When a pipe joint on a clean-room gas panel is opened, its threaded end must be kept free of dust until it is joined again. Design the cover.

- The end has a 3/4-20 outside thread, 19.05 mm in diameter, with a tapered start of 17.5 mm. From its mouth to the shoulder behind it is 11.8 to 15.3 mm; the shoulder is at least 21 mm across.
- It goes on and comes off by hand, in gloves, without turning, and stays on by itself.
- It must not damage the thread.
- There is no pressure in the line while it is on.
- When not in use it stands upright on top of a rail 41 mm deep.
- It is wiped with alcohol.
- One goes with each panel, so 60 a year.

Grip without a thread calls for a soft material and a slight interference. I use LDPE, which can't harm steel. The thread's tapered start leads it on.

A 19 mm bore would be too wide to stay on by itself. It would be 0.05 mm tight on a full 19.05 mm, but a 3/4-20 thread cut to class 2A measures 18.81 to 19.02 mm over its crests, so the cap could be up to 19 − 18.81 = 0.19 mm loose. The bore is therefore 18.7 ± 0.05 mm: it is 0.06 to 0.37 mm tight, stretches by 0.3 to 2%, and holds by friction on every such thread.

The cap is 27 mm tall with 1.65 mm walls and a closed top. Pushed home against the shoulder, it stands at least 27 − 15.3 = 11.7 mm beyond the fitting's mouth, which leaves something to take hold of. Three ribs, each 3 mm wide and 1 mm proud, give gloved fingers an edge to pull on. The lowest also thickens the open rim.

The flat rim, 24 mm across, lets it stand on the rail. The top edge is rounded to 2 mm.

Sixty a year don't pay for a mould, so it is turned from rod.

CAD program (OpenSCAD, mm):

```openscad
// Dust cap. Pushes over a 1/2 inch tube end's thread.

$fn = 96;

d = 22;
rim = 24;
h = 27;
bore = 18.7;  // +-0.05: tight on every 3/4-20 thread of class 2A
wall = (d - bore) / 2;
rib = 3;
ribs = [0, 7, 14];
top_r = 2;
eps = 0.01;

module barrel(d, z0, z1) {
    translate([0, 0, z0])
        cylinder(d = d, h = z1 - z0);
}

module rounded_barrel(d, h, r) {
    rotate_extrude()
        hull() {
            square([d / 2, h - r]);
            square([d / 2 - r, h]);
            translate([d / 2 - r, h - r])
                circle(r);
        }
}

difference() {
    union() {
        rounded_barrel(d, h, top_r);
        for (z = ribs)
            barrel(rim, z, z + rib);
    }
    barrel(bore, -eps, h - wall);
}
```
